A gearhead's output runs on crossed rollers whose outer race must open so that the rollers can go in. This ring is the rear half of the outer track and closes it.

Datum: the rollers' centre plane, z = 0, rearward positive.
- Rollers: 5 mm diameter on a 64 mm pitch circle, axes at 45° alternately. Their sheet steel cage is 64.5 mm across and reaches z = 4.1.
- The outer race has a 73 mm bore, 7.5 deep from z = 0. The ring must not shift in it, or the rollers lose their preload.
- The gear housing's face is screwed down at z = 7.5, by eight M3 screws into the outer race. Its 67.994 mm spigot reaches in to z = 5 and must be centred by this ring.
- A 68 × 1 O-ring seals that joint.
- The rotating carrier is 63 mm across up to z = 4.
- Load at the track: 800 N across and 34.8 N·m of tilt; also 2,800 N of forward pull on the carrier.
- Grease inside. 3,000 needed a year.

Rolling contact asks for a hard track, so the ring is 100Cr6, turned from tube, hardened through, then ground on fits, faces and track.

The track is a 45° cone from 71.1 mm at the centre plane down to 65, which leaves 1 mm around the carrier and 0.25 around the cage. Outside it measures 73.015: a light press of 0.015 holds it. The press closes the track by about 0.01 on diameter, which is 0.0035 square to the cone and more than the rollers' 0.002 preload. So the track must be gauged with the ring pressed in and clamped, and the ring drawn out again for the rollers. It is 7.51 long in a 7.5 seat, so it stands 0.01 proud and the housing's screws clamp it endways. That clamp, rather than the press fit, keeps the preload. The forward pull lands on the front half of the track, and takes 350 N from the 2 kN or so with which each screw clamps.

The rear bore is 68 mm and centres the housing's spigot, with 0.4 free beyond the spigot's end so that only the clamped face touches. The press closes this bore by about 0.01 too, to 67.99, and the 67.994 spigot would go in 0.004 tight. So the bore must be ground to 68.01, which leaves the spigot 0.006 free once the ring is pressed in. A rebate 70.7 across and 0.78 deep squeezes the 1 mm O-ring by 22%.

CAD program (OpenSCAD, mm):

```openscad
// Cross roller race ring. The rear half of the outer track; it goes in after the rollers.

$fn = 360;

SPIGOT_L = 8;
TRACK_AT = -15.5;
TRACK_PCD = 64;
ROLLER_D = 5;
VEE = ROLLER_D / sqrt(2);  // to each corner of the square track; it is gauged with the ring pressed in and clamped, and rollers are picked 0.002 over it for preload
LAND = 0.5;  // from the pitch circle to each ring
RACE_RING_D = 73;
RACE_SEAT_L = -SPIGOT_L - TRACK_AT;
RACE_GRIP = 0.015;  // a light press, which closes the track by about 0.01 on diameter
RACE_NIP = 0.01;  // the ring stands proud of its seat, so that the race screws clamp it and the rollers keep their preload
RACE_RING_L = RACE_SEAT_L + RACE_NIP;
RACE_SPIGOT_D = 68;
RACE_SPIGOT_L = 2.5;
RACE_REBATE_D = 70.7;
RACE_REBATE_DEPTH = 0.78;

FRONT_CHAMFER = 0.3;
REAR_CHAMFER = 0.2;
SPIGOT_FILLET = 0.5;

// The half section, as [radius, z]: the outside from front to rear, then the bore from rear to front.
module ring_section() {
    outside_r = (RACE_RING_D + RACE_GRIP) / 2;
    land_r = TRACK_PCD / 2 + LAND;
    spigot_r = RACE_SPIGOT_D / 2;
    rebate_r = RACE_REBATE_D / 2;
    spigot_z = RACE_RING_L - RACE_SPIGOT_L - 0.4;
    rebate_z = RACE_RING_L - RACE_REBATE_DEPTH;

    polygon([
        [outside_r - FRONT_CHAMFER, 0],
        [outside_r, FRONT_CHAMFER],
        [outside_r, RACE_RING_L - REAR_CHAMFER],
        [outside_r - REAR_CHAMFER, RACE_RING_L],
        [rebate_r, RACE_RING_L],
        [rebate_r, rebate_z],
        [spigot_r, rebate_z],
        for (a = [0 : 7.5 : 90])
            [spigot_r - SPIGOT_FILLET * (1 - cos(a)),
             spigot_z + SPIGOT_FILLET * (1 - sin(a))],
        [land_r, spigot_z],
        [land_r, VEE - LAND],
        [TRACK_PCD / 2 + VEE, 0]
    ]);
}

rotate_extrude() ring_section();
```
